Water for the cleaning robot's brush comes from a pipe beside it, and that pipe is yours. It should wet a strip at least 1,400 mm long across the row.

The pipe's axis is 14.5 mm below a sheet-metal case, and the jets travel about 118 mm from nozzle to glass. The nozzles are bought: flat fan, 110 degrees, 0.9 L/min at 3 bar, with an M5 thread 5 mm long. We can spend 400 L/h. A ball valve with a G1/4 male thread, 9 mm long, screws into one end, and a G1/4 plug, 12 mm long, shuts the other. Three lined clips, chosen to suit your diameter, hold it.

Mains pressure can reach 6 bar. It hangs outdoors, 300 a year.

At 118 mm a 110 degree fan is 2 x 118 x tan 55, about 335 mm wide. Six nozzles at 240 mm overlap well and wet 5 x 240 + 335 = 1,535 mm. Five at that pitch would wet only 1,295 mm; spread wider, they would overlap less. Six use 324 L/h at 3 bar. At 6 bar they would use about 460 L/h, so the valve has to be throttled there.

The pipe is 6063 tube, 20 mm outside with a 5 mm wall, sawn to 1,280 mm and anodised. Pressure doesn't ask for that wall: 6 bar makes less than 2 MPa. The threads do. The M5 nozzles find their full 5 mm in the wall, so no bosses are welded on, and a G1/4 thread still leaves 3.4 mm round it at the ends.

The 10 mm bore carries 5.4 L/min at about 1.1 m/s, slow enough for the nozzles to share evenly. The end threads are 15 mm deep and stop well before the outer nozzles, which sit 40 mm from the ends. All six holes are in one line, so turning the pipe in its clips aims them together.

The model, in CadQuery:

```python
"""Spray pipe. The nozzles point toward +X."""

import cadquery as cq

PIPE_D, PIPE_WALL, PIPE_L, PIPE_TAP = 20, 5, 1280, 15
G_QUARTER = 13.157
NOZZLES = 6
NOZZLE_PITCH = 240
NOZZLE_THREAD = 5
NOZZLE_YS = [(k - (NOZZLES - 1) / 2) * NOZZLE_PITCH for k in range(NOZZLES)]


def water_pipe(length):
    """Along Z, tapped at both ends."""
    return (
        cq.Workplane("XY")
        .circle(PIPE_D / 2)
        .circle(PIPE_D / 2 - PIPE_WALL)
        .extrude(length / 2, both=True)
        .faces(">Z")
        .workplane()
        .hole(G_QUARTER, PIPE_TAP)
        .faces("<Z")
        .workplane()
        .hole(G_QUARTER, PIPE_TAP)
    )


nozzles = (
    cq.Workplane("YZ")
    .pushPoints([(0, z) for z in NOZZLE_YS])
    .circle(NOZZLE_THREAD / 2)
    .extrude(PIPE_D)
)

result = water_pipe(PIPE_L).cut(nozzles)
```
